- One of three pawls that pass pedalling torque from a bicycle's cassette carrier to a toothed ring around it.
- Datum: the pivot, 12.5 mm from the hub's axis.
- Pocket in the carrier: 4.0 mm round at the pivot, 7.3 mm long, open forward from 1.15 mm ahead of the pivot, with a floor 1.5 mm nearer the axis than the pivot.
- Ring: 27 teeth, crests at 15.5 mm and roots at 16.5 mm from the axis. The pawl must fold clear of the crests when coasting.
- A ring spring of 0.7 mm wire, 13.25 mm inside radius, runs round the carrier at the pocket's mid-length. It squeezes inward and must lift the tip.
- The pawls slide endways into the ring at assembly. The ring's mouth is chamfered at 45°, from 17 mm off the axis down to the crests.
- 5,600 N along the pawl at worst.
- Greased, clicking constantly.
- 300,000 a year.

The pawl works as a strut, with a 3.8 mm round heel in the pocket and a tip 7 mm ahead of it. Its thinnest section is 2.3 × 6 mm, so 5,600 N gives about 410 MPa on average. But the thrust runs from the heel's centre to the top of the tip. Just behind the tip it lies about 0.55 mm off the middle of a 2.6 × 6 mm section, and bending brings the pawl's back there to 5,600 / 15.6 × (1 + 6 × 0.55 / 2.6), about 810 MPa. That and the wear call for hardened 42CrMo4. At 300,000 a year, metal injection moulding makes the whole shape, with no milling.

The pawl is 7 mm wide. A 1 mm slot down its middle lets the spring through and opens along the mould's pull. The slot's floor slopes 30° and is highest behind the pivot, so the inward squeeze there swings the tip outward.

The tip has a land, just under 0.5 mm long, that lies flat in the tooth's root and takes the outward thrust. The driving face's two corners are rounded to 0.2 mm. A small chamfer on the end that enters first helps fold the pawl into the ring.

The part in CadQuery (millimetres):

```python
"""Pawl."""

from math import cos, radians, sin, tan
import cadquery as cq

PAWL_LEAD_IN = 0.5
PAWL_W, PAWL_REACH, HEEL_D = 7, 7, 3.8
PAWL_BACK, PAWL_BELLY, TIP_HEIGHT, TIP_BEVEL, TIP_R = 1.2, 1, 1.3, 15, 0.2
TIP_LAND, TIP_LAND_ANGLE = 0.6, 34  # lies flat in the tooth's root and takes the outward thrust
SLOT_W, SLOT_ANGLE = 1, 30  # the slot's floor is highest behind the pivot


def polar(radius, angle):
    return radius * cos(radians(angle)), radius * sin(radians(angle))


tip = [(PAWL_REACH - (TIP_HEIGHT + PAWL_BELLY) * tan(radians(TIP_BEVEL)), -PAWL_BELLY), (PAWL_REACH, TIP_HEIGHT)]
run, rise = polar(TIP_LAND, TIP_LAND_ANGLE)

heel = cq.Workplane("XY").circle(HEEL_D / 2).extrude(PAWL_W / 2, both=True)
pawl = (
    cq.Workplane("XY")
    .polyline([(0, -PAWL_BELLY), *tip, (PAWL_REACH - run, TIP_HEIGHT + rise), (0, PAWL_BACK)])
    .close()
    .extrude(PAWL_W / 2, both=True)
    .edges(cq.selectors.NearestToPointSelector((*tip[0], 0)) + cq.selectors.NearestToPointSelector((*tip[1], 0)))
    .fillet(TIP_R)
    .union(heel)
)

slot = (
    cq.Workplane("XY")
    .box(3 * PAWL_REACH, PAWL_REACH, SLOT_W, centered=(True, False, True))
    .rotate((0, 0, 0), (0, 0, 1), -SLOT_ANGLE)
)

# Lead-in on the tip, at the end that enters the ring first
lead_in = (
    cq.Workplane(cq.Plane((PAWL_REACH, TIP_HEIGHT, -PAWL_W / 2), (0, 0, 1), (*polar(1, -TIP_LAND_ANGLE), 0)))
    .polygon(4, 2 * PAWL_LEAD_IN)
    .extrude(PAWL_REACH, both=True)
)

result = pawl.cut(slot).cut(lead_in)
```
